Two sealed batteries, each 134 x 67 x 61 mm and 1.35 kg, ride end to end in the bow half of a submersible's hull, a dry tube of 142 mm bore. This holder slides in with them and keeps them put even if the vehicle rolls right over. Its rear end is carried on two flat aluminium arms whose tops lie 2 mm above the hull's axis, with M4 holes 45.5 mm out, at 28 and 56 mm from that end. On top it carries two hold-down straps (M3, 47 mm out, at 87 and 205 mm), a circuit board (M3, 47 mm out, at 16 and 68 mm) and a terminal strip (M2.5, 47 mm out on the right, at 110 and 158 mm). Steel trim plates bolt to the front, M4, 20 mm out and 14 mm above the axis. Batteries vary by a millimetre; we need ten holders a year.

A hat section does the work of both box and shelf: a trough for the batteries, with rails folded outward that rest on the arms and carry the straps, board and strip. It is laser-cut and folded from 1.5 mm 5052-H32.

The trough is 70 mm wide and 274 mm long inside. That leaves 3 mm beside the batteries and 6 mm along them, filled with 4 mm foam pads squeezed to 3 mm, which take up the batteries' tolerance. The rails stand 2 mm above the batteries, so padded straps press them down.

The rear end is 48 mm high. The front end rises to 123 mm, carries the trim plates, and its upper corners stop 1.5 mm short of the hull. If the vehicle rolls over, they meet the hull and keep the tray in place. The rounded lower folds clear the bore by 1 mm, room for thin glide tape.

Both trays get every hole, so one blank serves either hull. Its edges are brushed round for the wires.

The model, in build123d:

```python
"""Battery tray. Its origin is under the middle of its rear end, 61 below the hull's axis; y runs forward and z up."""

from build123d import *

SHEET_T = 1.5
TRAY_W = 110
RELIEF, CLINCH_D, JOINT_SCREWS = 2, 4.2, [(x, y) for y in (28, 56) for x in (-45.5, 45.5)]
BATTERY, TROUGH_W, TROUGH_L, TROUGH_Z, TROUGH_ENDS = (67, 134, 61), 70, 277, -61, (48, 123)  # the tall front end keeps the tray down when the hull rolls over
RAIL_X = 47
HOLD_DOWNS_Y = (87, 205)
PAD_GAP = 2
TRIM_SCREWS = [(-20, 14), (20, 14)]
POWER_Y = 42
POWER_PITCH = 52
STRIP_Y, STRIP_POLES, STRIP_PITCH = 134, 8, 8
RAIL_Z = TROUGH_Z + SHEET_T + BATTERY[2] + PAD_GAP
CLEAR = {2.5: 2.9, 3: 3.4, 4: 4.5, 5: 5.5}
DOWN = (Align.CENTER, Align.CENTER, Align.MAX)


def bore(d, deep):
    Cylinder(d / 2, deep, align=DOWN, mode=Mode.SUBTRACT)


def flange(a, b, t, height):
    """The flange that is folded up, with an inner radius of t, to the right of the floor's edge a to b."""
    along = (Vector(b) - Vector(a)).normalized()
    with BuildPart() as fold:
        with BuildSketch(Plane(Vector(a), x_dir=along.cross(Vector(0, 0, 1)), z_dir=-along)):
            with Locations((0, 2 * t)):
                Circle(2 * t)
                Circle(t, mode=Mode.SUBTRACT)
            Rectangle(2 * t, 2 * t, align=Align.MIN, mode=Mode.INTERSECT)
            with Locations((t, 2 * t)):
                Rectangle(t, height - 2 * t, align=Align.MIN)
        extrude(amount=-(Vector(b) - Vector(a)).length)
    return fold.part


def folded(points, t):
    """The edge of a strip whose middle runs through the points, bent to an inner radius of t."""
    with BuildSketch() as edge:
        with BuildLine() as middle:
            FilletPolyline(*points, radius=1.5 * t)
        trace(middle.wire(), line_width=t)
    return edge.sketch


def tray_folds(width, length):
    """The floor's edges that carry flanges, as they run round it: right, front, left, rear."""
    x, y0, y1 = width / 2 - 2 * SHEET_T, 2 * SHEET_T, length - 2 * SHEET_T
    return [((x, y0 + RELIEF), (x, y1 - RELIEF)), ((x - RELIEF, y1), (RELIEF - x, y1)), ((-x, y1 - RELIEF), (-x, y0 + RELIEF)), ((RELIEF - x, y0), (x - RELIEF, y0))]


def tray_floor(width, length):
    with BuildSketch() as floor:
        with Locations((0, length / 2)):
            Rectangle(width - 4 * SHEET_T, length - 4 * SHEET_T - 2 * RELIEF)
            Rectangle(width - 4 * SHEET_T - 2 * RELIEF, length - 4 * SHEET_T)
    return floor.sketch


RAIL_H = RAIL_Z - TROUGH_Z
HOLD_DOWN_SCREWS = [(x, y) for y in HOLD_DOWNS_Y for x in (-RAIL_X, RAIL_X)]
POWER_HOLES = [(x, y) for y in (-POWER_PITCH / 2, POWER_PITCH / 2) for x in (-RAIL_X, RAIL_X)]
STRIP_SCREWS = [(RAIL_X, STRIP_Y + s * (STRIP_POLES / 2 - 1) * STRIP_PITCH) for s in (-1, 1)]
RAIL_HOLES = [(HOLD_DOWN_SCREWS + [(x, POWER_Y + y) for x, y in POWER_HOLES], CLINCH_D), (STRIP_SCREWS, CLEAR[2.5]), (JOINT_SCREWS, CLEAR[4])]

wall, top = (TROUGH_W + SHEET_T) / 2, RAIL_H - SHEET_T / 2
side = [(wall, SHEET_T / 2), (wall, top), (TRAY_W / 2, top)]
folds = tray_folds(TROUGH_W + 2 * SHEET_T, TROUGH_L)
with BuildPart() as tray:
    with BuildSketch(Plane.XZ.offset(-TROUGH_L / 2)):
        add(folded([*[(-x, z) for x, z in side[::-1]], *side], SHEET_T))
    extrude(amount=TROUGH_L / 2 - 2 * SHEET_T - RELIEF, both=True)
    extrude(tray_floor(TROUGH_W + 2 * SHEET_T, TROUGH_L), SHEET_T)
    for (a, b), height in zip((folds[3], folds[1]), TROUGH_ENDS):
        add(flange(a, b, SHEET_T, height))
    for places, d in RAIL_HOLES:
        with Locations(*[(x, y, RAIL_H) for x, y in places]):
            bore(d, SHEET_T)
    with BuildSketch(Plane.XZ.offset(-TROUGH_L)):
        with Locations(*[(x, z - TROUGH_Z) for x, z in TRIM_SCREWS]):
            Circle(CLEAR[4] / 2)
    extrude(amount=SHEET_T, mode=Mode.SUBTRACT)

result = tray.part
```
